A sputter gun's cathode runs at up to 1,000 V and is bolted to an earthed base. One part has to separate the two, carry the bolts' clamping force and form part of the vacuum wall: air inside, 1e-7 mbar outside.

- The live and earthed faces are flat, parallel and 10 mm apart.
- Each has an O-ring groove from 53.8 to 59 mm diameter, for a 2 mm cord.
- Six M3 screws on a 66 mm circle pull with 500 N each. They run in plastic bushes 5 mm across, which reach 4 mm into the gap from the live side.
- A live plate, 52 mm across, stands 3 mm into the gap on the axis.
- An earthed shield with an 83 mm bore surrounds everything.
- Six grooves in the earthed face vent the bolt holes to the vacuum. They end on an 81 mm circle.
- Argon up to 1 Torr outside; baking to 80 °C.

The gun sells 200 a year.

Alumina insulates, does not creep under the bolts and gives off little gas in vacuum. It is weak in tension, so the part is a plain ring that the bolts only squeeze: 6 × 500 N over about 1,600 mm², all that the 78 mm live flange touches, is under 2 MPa.

The ring is pressed, fired and then ground on its two faces, which the O-rings seal against. Both grooves are in the metal neighbours, so the ceramic needs none.

The 53 mm bore clears the 52 mm live plate, and with its 0.4 mm chamfer the flat face starts just where the O-ring groove does. The six holes are 6 mm, which leaves 0.5 mm round each bush. Firing may shift a hole by 1% of its 33 mm radius, or 0.33 mm, so they need no grinding. Their inner edges lie on a 60 mm circle, outside the seal. The ring is 81 mm across, which leaves 4.5 mm of ceramic outside them.

At 1 Torr the 10 mm path is 1 Torr·cm, close to argon's breakdown minimum of about 140 V. With a 78 mm ring, the space between ring and shield would be 2.5 mm wide, and at 1,000 V a discharge must be expected in it. The 81 mm ring narrows that space to 1 mm, or 0.1 Torr·cm from wall to wall, far below the minimum. Set off centre by its 0.5 mm of play round the bushes, the ring still clears the shield, and leaves 1.5 mm on the far side, or 0.15 Torr·cm.

The vent grooves end on an 81 mm circle too, where the ring would cover them. The base's designer is asked to run them on to 83 mm.

The bolt holes hold a shorter path, in a gap 0.5 mm wide: 4 mm along a bush and 1 mm over its end to the earthed screw. Both paths must be tested for a discharge.

The part in OpenSCAD (millimetres):

```openscad
// Insulator.

$fn = 192;

EDGE = 0.4;
INSULATOR_D = 81;  // leaves 1 mm to the shield, too narrow for a discharge
INSULATOR_BORE = 53;
INSULATOR_T = 10;
INSULATOR_HOLE = 6;
SCREWS = 6;
CATHODE_PCD = 66;
eps = 0.01;

module bore(d, z0, z1) {
    translate([0, 0, min(z0, z1) - eps])
        cylinder(d = d, h = abs(z1 - z0) + 2 * eps);
}

// Ring with all four rims chamfered
module make_ring(outer, inner, length, edge) {
    ri = inner / 2;
    ro = outer / 2;
    rotate_extrude()
        polygon([
            [ri + edge, 0],
            [ro - edge, 0],
            [ro, edge],
            [ro, length - edge],
            [ro - edge, length],
            [ri + edge, length],
            [ri, length - edge],
            [ri, edge]
        ]);
}

difference() {
    make_ring(INSULATOR_D, INSULATOR_BORE, INSULATOR_T, EDGE);
    for (i = [0 : SCREWS - 1])
        rotate([0, 0, i * 360 / SCREWS])
            translate([CATHODE_PCD / 2, 0, 0])
                bore(INSULATOR_HOLE, 0, INSULATOR_T);
}
```
